Toothed pulleys in a robot's wrist are held on their shafts by a plate and one M6 button-head screw in the shaft's end. There are two small and two large pulleys in each robot, and one kind of plate should serve all.

- All shafts end 0.5 mm below the pulley's face. Their diameters are 19 and 20 mm.
- Small pulley: 54.7 mm across its teeth. The belt's back runs at 59.5 mm diameter. It has a flange on its inner side only, so the plate must keep the belt on.
- Large pulley: 69.9 mm across its teeth, with groove bottoms at 62.7 mm. The plate must not close the grooves.
- Speed up to 3,000 rpm.
- 1,200 a year.

The two pulleys leave a narrow window. The plate must be larger than 59.5 mm to hold the belt on the small pulley, and smaller than 62.7 mm to stay off the grooves of the large one. A disc of 62 mm does both.

It is 2 mm S235 sheet, laser-cut and zinc-plated, with a 6.6 mm hole for the screw. Since each shaft ends half a millimetre short, the plate bears on the pulley's face and draws it against its shoulder. The key carries the torque, so the plate needs no second hole to stop it turning.

The model, in CadQuery:

```python
"""Pulley plate."""

import cadquery as cq

PULLEY_PLATE = (62, 2)


result = (
    cq.Workplane("XY")
    .circle(PULLEY_PLATE[0] / 2)
    .circle(6.6 / 2)
    .extrude(PULLEY_PLATE[1])
)
```
